- Seals a hand-worked piston in a plastic bore, against dyed water on one side and air on the other.
- Bore: 15 mm, tapering by about 0.05 mm either way.
- Piston tip, from the face of its 14.7 mm end disc: a neck 8.4 mm across and 2 mm long, then a button 12.2 mm across and 1.4 mm thick.
- It works both ways: 3.1 bar of pressure, and suction up to a full vacuum, which tries to pull the seal off the button.
- Drag no more than about 5 N with silicone grease, because suction must still draw the piston.
- At the end of the stroke it lands on a flat wall, to drive the air out through a 1.8 mm outlet in the wall's middle.
- Pupils fit and replace it by hand.
- 140,000 a year.

Low drag and a tight seal pull against each other, so only two narrow ribs touch the bore. They stand 0.2 mm proud on the radius, four times or more the bore's taper. Between them the cap is 14.4 mm across and clears the wall. Two ribs set apart also keep the cap square.

It is compression moulded in EPDM of 50 Shore A, which stands up to water and silicone grease and stretches over the button by hand.

Suction loads the lip behind the button. A full vacuum pulls 0.1 × 177 = 18 N, and drag adds 5 N. The lip fills the neck, 2 mm thick, so it shears over π × 12.3 × 2 = 77 mm² at 0.3 MPa. That it stays on, and the 5 N of drag, are to be tested.

The water side is a flat face, 5.6 mm from the end disc, because the end wall is flat too. Even a shallow cone, 0.8 mm high, would plug the outlet with its tip while the rim still stands 0.7 mm off, and shut in about 0.07 ml of water or air. The front rib runs right up to the face, so that hardly any is left in the corner.

The model, in CadQuery:

```python
"""Large seal."""

import cadquery as cq

NECK_L, BUTTON_L = 2, 1.4  # the seal's lip fills the neck, and is thick enough to stay behind the button at a full vacuum
SEAL_L, SEAL_RELIEF, SEAL_RIB = 5.6, 0.3, 1.6  # the face is flat, like the end wall: a cone's tip would plug the outlet too soon
SEAL_ROOF = 0.2  # the rise of the hollow over the button
LARGE = dict(bore=15, neck=8.4, button=12.2, squeeze=0.2, room=0.05)  # 13.3 ml
size = LARGE

rib, waist = size["bore"] / 2 + size["squeeze"], size["bore"] / 2 - SEAL_RELIEF
neck, button = size["neck"] / 2 + size["room"], size["button"] / 2 + size["room"]
cap = (
    cq.Workplane("XZ")
    .moveTo(0, SEAL_L)
    .lineTo(0, NECK_L + BUTTON_L + SEAL_ROOF)
    .lineTo(button, NECK_L + BUTTON_L)
    .lineTo(button, NECK_L)
    .lineTo(neck, NECK_L)
    .lineTo(neck, 0)
    .lineTo(waist, 0)
    .threePointArc((rib, SEAL_RIB / 2), (waist, SEAL_RIB))
    .lineTo(waist, SEAL_L - SEAL_RIB)
    .threePointArc((rib, SEAL_L - SEAL_RIB / 2), (waist, SEAL_L))
    .close()
    .revolve(360, (0, 0), (0, 1))
)

result = cap
```
